- Covers a ring of screw heads on the outside of a robot arm's elbow, so that cords and fingers don't catch in them.
- Datum: the arm's outer face, z outward.
- Round recess in that face: 32 mm across, 4 mm deep.
- In it stand six screw heads, 7 mm across and 4 mm high, on a 24 mm circle.
- The recess floor has an M4 threaded hole in its centre.
- It doesn't turn against the arm and carries only knocks.
- Used in sea water; the recess may flood but must drain.
- It comes off whenever the joint is serviced.
- Four a year.

The screw heads fill the recess up to the arm's face, so the cap can't lie inside it. It is a disc that stands on a central boss. The boss is 8 mm across, reaches the recess floor at z = -4 and passes between the heads, which begin 8.5 mm from the centre.

The disc starts at z = 0.3, just clear of the heads, and is 2.2 mm thick. At 31.6 mm it nearly covers the recess. The gap round it lets water in, but alone it wouldn't drain the recess: it is 0.2 mm radially and 0.3 mm axially, so about 0.36 mm wide, and wetted walls that close can hold up some 40 mm of water, more than the recess's 32 mm. So the disc has six 4 mm drain holes on a 24 mm circle, which are set midway between the screw heads when it is fitted, so that the heads stay covered. A hole of that size holds up only about 7 mm: the upper ones let air in, and the water runs out below. The disc's outer edge has a 0.6 mm chamfer, so that a cord slides off.

One M4 button screw through a 4.5 mm hole holds it; its head sits in a shallow seat 8 mm wide. The cap is turned from 316 bar, and its drain holes are drilled and deburred. It needs no paint, which knocks and repeated removal would chip.

CAD program (CadQuery, mm):

```python
"""Elbow cap."""

import cadquery as cq

CAP_RECESS_D = 32
DRAIN_D, DRAIN_PCD = 4, 24
CHAMFER = 0.6

r = CAP_RECESS_D / 2
piece = (
    cq.Workplane("XZ")
    .polyline([
        (2.25, -4), (4, -4), (4, 0.3), (r - 0.2, 0.3),
        (r - 0.2, 2.5 - CHAMFER), (r - 0.2 - CHAMFER, 2.5),
        (4, 2.5), (4, 2), (2.25, 2),
    ])
    .close()
    .revolve(360, (0, 0, 0), (0, 1, 0))
)

# midway between the screw heads, the first of which lies on +x
drains = (
    cq.Workplane("XY")
    .polarArray(DRAIN_PCD / 2, 30, 360, 6)
    .circle(DRAIN_D / 2)
    .extrude(5, both=True)
)

result = piece.cut(drains)
```
